This part guides and seals the rod of a pneumatic pallet stop and bolts against the conveyor. Joint face with the barrel: z = 0, rod upward.

- Barrel: 32 mm bore with a 0.8 mm deep lead-in, sealed by a 30 x 1 O-ring. M9 x 1 threads at (-16.25, 16.25) and (16.25, -16.25). The screws have heads 11 x 6.5 mm, which may not stand proud.
- Proximity switches: the barrel has a pair of T-slots on each of its +x, +y and -x sides, 9.3 mm apart, 5.3 mm wide at the mouth and 6.6 mm inside, with floors 17.5 mm from the axis. They run on through this part.
- Other corners: M5 bolts or 9 mm sleeves.
- Plate: up to 10 mm thick, 36 mm opening with edges chamfered 0.5 mm. Parts may rise 15 mm above the mounting face.
- Rod: 19.96 mm. Bush 20 x 23 x 15; U-cup 20 x 24 x 2.8; a wiper that needs a 24 mm mouth, 6.5 mm deep, with a 25 x 2 mm groove 2.5 mm down.
- A 29 mm rubber ring on the piston stops against the underside.
- A blow on the rod loads the bush with 7.0 kN, and the barrel pushes back at the joint with 3.7 kN.
- Air: 10 bar through G1/8 on the -y side.
- 5,000 a year.

The bush should stand as near the blow as it can, so a 35 mm collar rises 11.5 mm through the plate and holds the bush's top 5 mm and the wiper. Its top slopes at 15 degrees to shed chips.

The underside has a 4 mm spigot. Past the O-ring groove and the end chamfer, 1.5 mm of it bears on the barrel: 3,700/(1.5 x 32) = 77 MPa. At 3 mm long only 0.5 mm would bear, at three times that pressure.

The U-cup enters up a funnel and snaps in behind a ledge. A 1.5 mm land separates it from the bush. Air reaches the piston through a 2 mm drilling, 0.6 mm from the seal's groove, and a slot leads it past the rubber ring. The port sits 6 mm off centre, away from the nearer screw.

Such thin walls need sound metal, so the part is a slice of 6061-T6 profile. The bush seat and seal grooves are turned in one chucking to stay in line.

The model, in CadQuery:

```python
"""Front cover. The joint face is z = 0 and the collar points up."""

import math
import cadquery as cq

BORE = 32
EDGE, LEAD_IN = 0.3, 0.5
SEAL_LEAD_ANGLE = 30  # of every bore that a seal enters
COVER_W = 47
FLANK_R, CREASE_R = 12, 0.8  # the side faces curve in toward the port face and the back
HOLE_PITCH = 32.5  # ISO 21287, 32 mm bore
SLOT_SIDES = (0, 90, 180)
SLOT_PITCH, SLOT_FLOOR = 9.3, 17.5
SLOT_MOUTH, SLOT_W, SLOT_ROOM = 5.3, 6.6, 3.7  # size 8 T-slot for proximity switches
SLOT_MOUTH_R, SLOT_R = 0.4, 0.3
COVER_T = 14.5
SPIGOT_D = BORE - 0.05
FRONT_SPIGOT_L = 4
CORD_GROOVE_W = 1.5
CORD_GROOVE_DEPTH = 0.75
SPIGOT_GROOVE_AT = 0.7  # from the joint face
SCREW_SEAT_D = 12.5
SCREW_SEAT_DEPTH, SCREW_HOLE_D = 6.8, 9.2
SLEEVE_D = 9  # takes a 9 mm centring sleeve, or the head of an ISO 4762 M5 through-bolt
SLEEVE_DEPTH, BOLT_HOLE_D = 5, 5.5
PORT_D = 9.73
PORT_CORE_D = 8.8
PORT_MOUTH_D, PORT_OFFSET, PORT_FROM_END = 10.3, 6, 8
PORT_THREAD_L, PORT_DEPTH, DRILL_POINT = 9, 10.5, 140
COLLAR_D, COLLAR_H, COLLAR_SLOPE, COLLAR_ROOT_R, MOUTH_D = 35, 11.5, 15, 0.6, 24
MOUTH_L, BEAD_GROOVE_D, BEAD_GROOVE_W, WIPER_ROOM = 2.5, 25, 2, 6.5  # the wiper's seat, down from the mouth
BUSH_D = 23
BUSH_L = 15
BUSH_LEAD_L = 1
LAND_D, LAND_T = 20.4, 1.5  # the bush stands on this land, and the rod seal's whole heel bears on it from below
SEAL_GROOVE_D, SEAL_GROOVE_W = 24, 3.2  # JIS B 2401 P20 groove
LEDGE_D, FUNNEL_L = 23, 3  # the rod seal is pushed heel first up the funnel, and snaps in behind the ledge
FEED_D, FEED_R, FEED_TURN = 2, 13.6, 18  # from the port's floor to the piston, turned from -Y toward the port
FEED_SLOT_DEPTH = 1  # leads the air to both sides of the cushion ring
CORNER = HOLE_PITCH / 2
SEAL_LEAD = math.tan(math.radians(SEAL_LEAD_ANGLE))
SCREW_CORNERS = [(-CORNER, CORNER), (CORNER, -CORNER)]  # seen from the outer face
PLAIN_CORNERS = [(-CORNER, -CORNER), (CORNER, CORNER)]
FEED_AT = (-FEED_R * math.sin(math.radians(FEED_TURN)), -FEED_R * math.cos(math.radians(FEED_TURN)))
COLLAR_TOP = COVER_T + COLLAR_H  # this and the next six: from the front cover's joint face
COLLAR_EDGE = COLLAR_TOP - (COLLAR_D - MOUTH_D) / 2 * math.tan(math.radians(COLLAR_SLOPE))
BEAD_TOP = COLLAR_TOP - MOUTH_L
BUSH_TOP = COLLAR_TOP - WIPER_ROOM
BUSH_FOOT = BUSH_TOP - BUSH_L
SEAL_TOP = BUSH_FOOT - LAND_T
SEAL_FLOOR = SEAL_TOP - SEAL_GROOVE_W
FUNNEL_D = LEDGE_D + 2 * FUNNEL_L * SEAL_LEAD


def rim(part, d, z):
    """The circular edges of that diameter at that height."""
    circles = part.edges("%CIRCLE")
    return circles.filter(lambda e: abs(2 * e.radius() - d) < 1e-4 and abs(e.Center().z - z) < 1e-4)


def turned(points):
    """A closed outline of (radius, height) points, revolved about Z."""
    return cq.Workplane("XZ").polyline(points).close().revolve(360, (0, 0, 0), (0, 1, 0))


def extrusion(width, length):
    """The extrusion, with a pair of sensor slots on three sides."""
    half = width / 2
    body = (
        cq.Workplane("XY")
        .box(width, HOLE_PITCH + 2 * FLANK_R, length, centered=(True, True, False))
        .edges("|Z").fillet(FLANK_R)
        .intersect(cq.Workplane("XY").box(width, width, length, centered=(True, True, False)))
        .faces("<Y or >Y").edges("|Z").fillet(CREASE_R)
    )
    slots = (
        cq.Workplane("XY")
        .pushPoints([(SLOT_FLOOR + SLOT_ROOM / 2, y) for y in (-SLOT_PITCH / 2, SLOT_PITCH / 2)])
        .rect(SLOT_ROOM, SLOT_W)
        .extrude(length)
        .pushPoints([(SLOT_FLOOR + half / 2, y) for y in (-SLOT_PITCH / 2, SLOT_PITCH / 2)])
        .rect(half, SLOT_MOUTH)
        .extrude(length)
    )
    for side in SLOT_SIDES:
        body = body.cut(slots.rotate((0, 0, 0), (0, 0, 1), side))

    def reach(e):
        return max(abs(e.Center().x), abs(e.Center().y))

    def in_slots(e):
        return min(abs(e.Center().x), abs(e.Center().y)) < SLOT_PITCH

    body = body.edges("|Z").filter(lambda e: in_slots(e) and reach(e) < half - 0.01).fillet(SLOT_R)
    return body.edges("|Z").filter(lambda e: in_slots(e) and reach(e) > half - 0.01).fillet(SLOT_MOUTH_R)


def spigot(length):
    """Centres a cover in the bore and carries its O-ring; the joint face is z = 0."""
    groove = (
        cq.Workplane("XY", origin=(0, 0, -SPIGOT_GROOVE_AT))
        .circle(BORE / 2)
        .circle(BORE / 2 - CORD_GROOVE_DEPTH)
        .extrude(-CORD_GROOVE_W)
    )
    return (
        cq.Workplane("XY")
        .circle(SPIGOT_D / 2)
        .extrude(-length)
        .faces("<Z").edges().chamfer(EDGE)
        .cut(groove)
    )


def cover_holes():
    """The corner holes and the G1/8 port, drawn below the outer face at z = 0."""
    core_r, mouth = PORT_CORE_D / 2, (PORT_MOUTH_D - PORT_D) / 2
    point = core_r / math.tan(math.radians(DRILL_POINT / 2))
    port = turned([(0, 0), (PORT_MOUTH_D / 2, 0), (PORT_D / 2, -mouth), (PORT_D / 2, -PORT_THREAD_L),
                   (core_r, -PORT_THREAD_L), (core_r, -PORT_DEPTH), (0, -PORT_DEPTH - point)])
    # The screw seat runs on upward and shaves a scallop off the collar
    screw_hole = turned([(0, COLLAR_H), (SCREW_SEAT_D / 2, COLLAR_H), (SCREW_SEAT_D / 2, -SCREW_SEAT_DEPTH),
                         (SCREW_HOLE_D / 2, -SCREW_SEAT_DEPTH), (SCREW_HOLE_D / 2, -COVER_T), (0, -COVER_T)])
    plain_hole = turned([(0, 0), (SLEEVE_D / 2 + EDGE, 0), (SLEEVE_D / 2, -EDGE), (SLEEVE_D / 2, -SLEEVE_DEPTH),
                         (BOLT_HOLE_D / 2, -SLEEVE_DEPTH), (BOLT_HOLE_D / 2, -COVER_T), (0, -COVER_T)])
    holes = port.rotate((0, 0, 0), (1, 0, 0), 90).translate((-PORT_OFFSET, -COVER_W / 2, -PORT_FROM_END))
    for x, y in SCREW_CORNERS:
        holes = holes.union(screw_hole.translate((x, y, 0)))
    for x, y in PLAIN_CORNERS:
        holes = holes.union(plain_hole.translate((x, y, 0)))
    return holes


cover = turned([(0, 0), (COVER_W, 0), (COVER_W, COVER_T), (COLLAR_D / 2, COVER_T), (COLLAR_D / 2, COLLAR_EDGE),
                (MOUTH_D / 2, COLLAR_TOP), (0, COLLAR_TOP)])
cover = rim(cover, COLLAR_D, COVER_T).fillet(COLLAR_ROOT_R)
cover = cover.intersect(extrusion(COVER_W, COLLAR_TOP)).union(spigot(FRONT_SPIGOT_L))

# Funnel, ledge, seal groove, land, bush seat and mouth
cover = cover.cut(
    turned([(0, -FRONT_SPIGOT_L), (FUNNEL_D / 2, -FRONT_SPIGOT_L), (LEDGE_D / 2, FUNNEL_L - FRONT_SPIGOT_L), (LEDGE_D / 2, SEAL_FLOOR),
            (SEAL_GROOVE_D / 2, SEAL_FLOOR), (SEAL_GROOVE_D / 2, SEAL_TOP), (LAND_D / 2, SEAL_TOP), (LAND_D / 2, BUSH_FOOT),
            (BUSH_D / 2, BUSH_FOOT), (BUSH_D / 2, BUSH_TOP), (MOUTH_D / 2, BUSH_TOP + BUSH_LEAD_L), (MOUTH_D / 2, COLLAR_TOP - LEAD_IN),
            (MOUTH_D / 2 + LEAD_IN * SEAL_LEAD, COLLAR_TOP), (0, COLLAR_TOP)])
)
cover = cover.cut(cq.Workplane("XY", origin=(0, 0, BEAD_TOP)).circle(BEAD_GROOVE_D / 2).extrude(-BEAD_GROOVE_W))
cover = cover.cut(cover_holes().translate((0, 0, COVER_T)))

# Air feed
feed = cq.Workplane("XY", origin=(*FEED_AT, -FRONT_SPIGOT_L))
cover = cover.cut(feed.circle(FEED_D / 2).extrude(FRONT_SPIGOT_L + COVER_T - PORT_FROM_END))
feed_slot = (
    cq.Workplane("XY", origin=(*FEED_AT, -FRONT_SPIGOT_L))
    .transformed(rotate=(0, 0, 90 - FEED_TURN))
    .rect(FEED_R, FEED_D)
    .extrude(FEED_SLOT_DEPTH)
)
cover = cover.cut(feed_slot)

result = cover
```
